A vibrating bowl is emptied through a notch in its wall. This piece plugs the notch and, when shut, guides chips of 5 x 2.5 x 1.2 mm past it.

Datum: centre of the wall's curve at rim level; x outward along the notch, y against the flow.
- Notch: y = 15.5 to 39.5, back face at x = 90, floor 22.5 below the rim there and falling outward, bottom corners of radius 4.
- The track's floor is about 8 below the rim; its wall has radius 98.
- The piece hangs from a plate lying on the rim, by an M6 screw at (108, 27.75) that reaches 8 mm down.
- The plate swings about (95, 49.5), carrying the piece outward. Around that pivot the bowl keeps a post of 10 mm radius.
- Shut, the piece stops against the notch's back.
- No gap may take a chip.
- 300 a year.

The block has to fill the notch and still swing out of it, so the arc of its corners sets the play. It is 23 wide, from y = 16.25 to 39.25. On the pivot side 0.25 is free, and the same 0.25 clears the post all through the swing. The inner corner on the far side dips to y = 15.88 as it turns, so 0.75 is left there. Both gaps are under the chip's 1.2.

The inner face is flat and meets the notch's back at x = 90, which is the stop. It crosses the track obliquely: level with the wall where chips arrive, it steers them inward past the notch. At 18 deep the block reaches well below the track and ends 0.5 above the notch's corner radii, so its lower edges can stay square.

It is 28 long, with 5 mm radii on the outer corners. It is milled from 303 stainless, tapped M6 by 10, tumbled and polished.

The part in OpenSCAD (millimetres):

```openscad
// Gate block.

$fn = 96;

PITCH = [[3, 0.5], [4, 0.7], [5, 0.8], [6, 1], [8, 1.25], [10, 1.5], [16, 1.5]];
TAP_DRILL = [[3, 2.5], [4, 3.3], [5, 4.2], [6, 5], [8, 6.8], [10, 8.5], [16, 14.5]];
NOTCH_X = 90;
NOTCH_Y = 27.5;
BLOCK_SCREW = [108, NOTCH_Y + 0.25];
BLOCK_L = 28;
BLOCK_W = 23;
BLOCK_H = 18;
BLOCK_R = 5;
BLOCK_TAPS = [[BLOCK_SCREW, 6, 10]];
RUN_OUT = 2.5; // pitches of drilled hole under a blind thread
eps = 0.01;

// Blind tapped holes, as bodies to take away.
module tapped(taps) {
    for (tap = taps) {
        d = tap[1];
        depth = tap[2];
        core = lookup(d, TAP_DRILL) / 2;
        full = depth + RUN_OUT * lookup(d, PITCH);
        translate([tap[0][0], tap[0][1], 0])
            rotate_extrude()
                polygon([
                    [0, eps],
                    [0, -full - core * tan(31)],
                    [core, -full],
                    [core, -depth],
                    [d / 2, -depth],
                    [d / 2, eps]
                ]);
    }
}

module block() {
    difference() {
        translate([NOTCH_X, BLOCK_SCREW[1], -BLOCK_H])
            linear_extrude(BLOCK_H)
                hull() {
                    translate([0, -BLOCK_W / 2])
                        square([BLOCK_L - BLOCK_R, BLOCK_W]);
                    for (side = [-1, 1])
                        translate([BLOCK_L - BLOCK_R, side * (BLOCK_W / 2 - BLOCK_R)])
                            circle(r = BLOCK_R);
                }
        tapped(BLOCK_TAPS);
    }
}

block();
```
